All cables of a pump-mounted motor drive enter through this end cap. Millimetres; x outward from the tube's end, y from mid-width toward the pump, z from the lower edge.
- Tube 51 x 128, centred on z 64.5, with a soft end seal; M3 button-head screws at y ±22, z 4 and 125.
- Pump seat at y 26; one M4 socket screw at x 6, z 10.5, driven from the opposite side.
- Fitted from inside, at (y, z):
  - Four M12 sockets: M15 thread, flats 13.6 apart facing y, flange 19, O-ring 15 x 1; (−11, 113), (11, 113), (11, 86.5), (11, 60).
  - Inlet: barrel 18.2, flange 25.4 square, M3 screws on an 18.3 square; (7.5, 27).
  - D-sub: upright nose 7.9 x 25.6, 6 high, wide side toward the pump; flange 12.5 x 39.1; posts 33.3 apart, 4.8 high; the plug's shell needs 1 round the nose; (−10.5, 72).
- 50 N pull per cable; IP54; 10,000 a year.

Six connectors, a pump seat and a seal face meet here. I cast the body in A380 and mill every face that seals or locates.

The cap is 11 mm thick but pocketed to a 4 mm panel at the connectors, whose flanges bear on it from inside when a cable is pulled. The M12 holes are 15.2 mm with flats 13.75 apart, so a socket cannot turn. A counterbore 0.8 mm deep squeezes the 1 mm O-ring by 20%.

The D-sub opening is 1.1 mm larger all round than the nose, which lets the plug's shell through. Its posts would stand well above the nose on a 4 mm panel, so an outside recess lowers them by 2.8 mm. That leaves 1.2 mm of metal, the thinnest part of the panel. With 25 N a post it sees about 96 MPa as a simple beam, which A380 bears.

The tube side is milled flat all over for the seal.

CAD program (FreeCAD, mm):

```python
"""Connector cap."""

import math

import FreeCAD as App
import Part
from FreeCAD import Vector


def around(centre, spots):
    return [(centre[0] + u, centre[1] + v) for u, v in spots]


LENGTH, WIDTH, HEIGHT = 130, 52, 129
MID = HEIGHT / 2
CAP_T, CAP_R = 11, 1.2
END_X = LENGTH / 2
SEAL_X = END_X - CAP_T
M3_CLEAR = 3.4
M4_CLEAR = 4.5
PROFILE_R = 0.4
PORT_GRID = (44, 121)  # the four screw channels
DRAFT, CORE_DRAFT, CAST_R, STOCK = 1.5, 3, 0.8, 0.5
RIM, PANEL, CORNER_BOSS, POCKET_R = 4, 4, 8, 1.4
SEAT_STOCK = 0.3  # milled off the panel under each connector's flange
HEAD_D, HEAD_DEEP = 6, 1.7  # counterbores of the corner screws' button heads
CORNERS = [(s * PORT_GRID[0] / 2, MID + t * PORT_GRID[1] / 2) for s, t in ((-1, -1), (1, -1), (1, 1), (-1, 1))]
MOUNT_X, MOUNT_Z, MOUNT_BORE = 60, 10.5, 8  # pump seat: one M4 socket screw
MOUNT_DEEP, MOUNT_WALL, MOUNT_BAR = 18, 1.6, 6.6
ORING_DEEP = 0.8
SOCKET_Y, SOCKET_Z, SOCKET_PITCH = 11, 113, 26.5
SOCKETS = [(-SOCKET_Y, SOCKET_Z)] + [(SOCKET_Y, SOCKET_Z - k * SOCKET_PITCH) for k in range(3)]
SOCKET_HOLE, SOCKET_HOLE_FLATS, SOCKET_HOLE_R, SOCKET_SEAL, SOCKET_SEAT = 15.2, 13.75, 3, 17.6, 19.4
INLET_AT = (7.5, 27)
INLET_GRID = 18.3
INLET_HOLE, INLET_SEAT = 18.4, (26, 26, 3.5)
INLET_EARS = [(s * INLET_GRID / 2, t * INLET_GRID / 2) for s in (-1, 1) for t in (-s, s)]
INLET_SCREWS = around(INLET_AT, INLET_EARS)
DSUB_AT = (-10.5, 72)
DSUB_POSTS = 33.3
DSUB_NOSE = (7.9, 25.6, 2.5)
DSUB_ROOM = 1.1  # the plug's shell passes through the panel round the nose
POST_HOLE = 3
DSUB_RECESS, DSUB_RECESS_DEEP, DSUB_SEAT = (17, 43, 3), 2.8, (17.6, 43.6, 3)
DSUB_EARS = [(0, s * DSUB_POSTS / 2) for s in (-1, 1)]
POSTS = around(DSUB_AT, DSUB_EARS)
BOARD_HOLE = 3.2
PARTING = -STOCK


def rectangle(centre, width, height):
    u, v = width / 2, height / 2
    return around(centre, [(-u, -v), (u, -v), (u, v), (-u, v)])


def rounded(points, radius, z=0, grow=0):
    """A counterclockwise outline with rounded corners, then offset outwards by grow."""
    corners = [Vector(x, y, z) for x, y in points]
    arcs = []
    for i, corner in enumerate(corners):
        a = (corner - corners[i - 1]).normalize()
        b = (corners[(i + 1) % len(corners)] - corner).normalize()
        normal_a, normal_b = Vector(a.y, -a.x, 0), Vector(b.y, -b.x, 0)
        turn = 1 if a.cross(b).z > 0 else -1
        both = normal_a + normal_b
        centre = corner - both * (turn * radius / (1 + normal_a.dot(normal_b)))
        middle = both.normalize()
        reach = turn * radius + grow
        arcs.append([centre + n * reach for n in (normal_a, middle, normal_b)])
    edges = []
    for i, arc in enumerate(arcs):
        edges.append(Part.Arc(*arc).toShape())
        edges.append(Part.LineSegment(arc[2], arcs[(i + 1) % len(arcs)][0]).toShape())
    return Part.Wire(edges)


def drafted(points, corner_r, height, angle, edge_r):
    """A block that narrows upwards from the parting plane, with its top edges rounded."""
    top = PARTING + height
    inset = height * math.tan(math.radians(angle))
    block = Part.makeLoft([rounded(points, corner_r, PARTING), rounded(points, corner_r, top, -inset)], True, True)
    return block.makeFillet(edge_r, [e for e in block.Edges if e.CenterOfMass.z > top - 0.01])


def prism(wire, height):
    return Part.Face(wire).extrude(Vector(0, 0, height))


def cylinders(spots, d, height, z=0):
    return [Part.makeCylinder(d / 2, height, Vector(x, y, z)) for x, y in spots]


def d_shape(grow=0):
    """The D-sub's nose, with flanks at 10 degrees."""
    u, wide = DSUB_NOSE[0] / 2, DSUB_NOSE[1] / 2
    narrow = wide - DSUB_NOSE[0] * math.tan(math.radians(10))
    points = around(DSUB_AT, [(u, -wide), (u, wide), (-u, narrow), (-u, -narrow)])
    return rounded(points, DSUB_NOSE[2], grow=grow)


def socket_hole():
    r, flat = SOCKET_HOLE / 2, SOCKET_HOLE_FLATS / 2
    u = flat - SOCKET_HOLE_R
    v = math.sqrt((r - SOCKET_HOLE_R) ** 2 - u ** 2)
    lean = math.atan2(v, u)
    start = Vector(flat, v, 0)
    middle = Vector(u + SOCKET_HOLE_R * math.cos(lean / 2), v + SOCKET_HOLE_R * math.sin(lean / 2), 0)
    end = Vector(r * math.cos(lean), r * math.sin(lean), 0)
    half = [
        Part.LineSegment(Vector(flat, -v, 0), start).toShape(),
        Part.Arc(start, middle, end).toShape(),
        Part.Arc(end, Vector(0, r, 0), Vector(-end.x, end.y, 0)).toShape(),
        Part.Arc(Vector(-end.x, end.y, 0), Vector(-middle.x, middle.y, 0), Vector(-flat, v, 0)).toShape(),
    ]
    return Part.Wire(half + [e.rotated(Vector(), Vector(0, 0, 1), 180) for e in half])


def cap_casting():
    """A cored cap as cast: gasket face at z = 0, outer face up, pump side toward +x."""
    bore_end, wide, narrow = MOUNT_DEEP + STOCK - WIDTH / 2, MOUNT_BORE / 2 + MOUNT_WALL, MOUNT_BAR / 2
    bar_end = bore_end + wide - narrow
    side, boss_x = WIDTH / 2 - RIM, WIDTH / 2 - CORNER_BOSS
    end, boss_y = HEIGHT - RIM, HEIGHT - CORNER_BOSS
    pockets = [
        [(bar_end, RIM), (boss_x, RIM), (boss_x, MOUNT_Z - narrow), (bar_end, MOUNT_Z - narrow)],
        [
            (bar_end, MOUNT_Z + narrow), (side, MOUNT_Z + narrow),
            (side, boss_y), (boss_x, boss_y), (boss_x, end),
            (-boss_x, end), (-boss_x, boss_y), (-side, boss_y),
            (-side, MOUNT_Z + wide), (bore_end, MOUNT_Z + wide),
        ],
    ]
    outline = rectangle((STOCK / 2, MID), WIDTH + STOCK, HEIGHT)
    casting = drafted(outline, CAP_R, CAP_T + STOCK, DRAFT, PROFILE_R)
    floor = PANEL + SEAT_STOCK
    for pocket in pockets:
        casting = casting.cut(drafted(pocket, POCKET_R, CAP_T + STOCK - floor, CORE_DRAFT, CAST_R))
    return casting


def drilled_cap(casting):
    """The pump seat, mounting hole and corner holes of the cap."""
    cap = casting.common(Part.makeBox(WIDTH, HEIGHT, 2 * CAP_T, Vector(-WIDTH / 2, 0, 0)))
    mount, inward = Vector(-WIDTH / 2, MOUNT_Z, MOUNT_X - SEAL_X), Vector(1, 0, 0)
    cap = cap.cut(Part.makeCylinder(MOUNT_BORE / 2, MOUNT_DEEP, mount, inward))
    cap = cap.cut(Part.makeCylinder(M4_CLEAR / 2, WIDTH, mount, inward))
    cap = cap.cut(cylinders(CORNERS, M3_CLEAR, CAP_T))
    return cap.cut(cylinders(CORNERS, HEAD_D, HEAD_DEEP, CAP_T - HEAD_DEEP))


seat = CAP_T - PANEL
cap = drilled_cap(cap_casting())

# flange seats
seats = cylinders(SOCKETS, SOCKET_SEAT, seat)
for at, (width, height, radius) in ((INLET_AT, INLET_SEAT), (DSUB_AT, DSUB_SEAT)):
    seats.append(prism(rounded(rectangle(at, width, height), radius), seat))
cap = cap.cut(seats)

holes = [prism(d_shape(DSUB_ROOM), 2 * CAP_T)]
for spots, d in (([INLET_AT], INLET_HOLE), (INLET_SCREWS, BOARD_HOLE), (POSTS, POST_HOLE)):
    holes += cylinders(spots, d, 2 * CAP_T)
for x, y in SOCKETS:
    holes.append(prism(socket_hole().translated(Vector(x, y, 0)), 2 * CAP_T))
cap = cap.cut(holes)

# O-ring seats
cap = cap.cut(cylinders(SOCKETS, SOCKET_SEAL, seat + ORING_DEEP))

width, height, radius = DSUB_RECESS
recess = rounded(rectangle(DSUB_AT, width, height), radius, CAP_T - DSUB_RECESS_DEEP)
cap = cap.cut(prism(recess, CAP_T))

result = cap.removeSplitter()
Part.show(result)
```
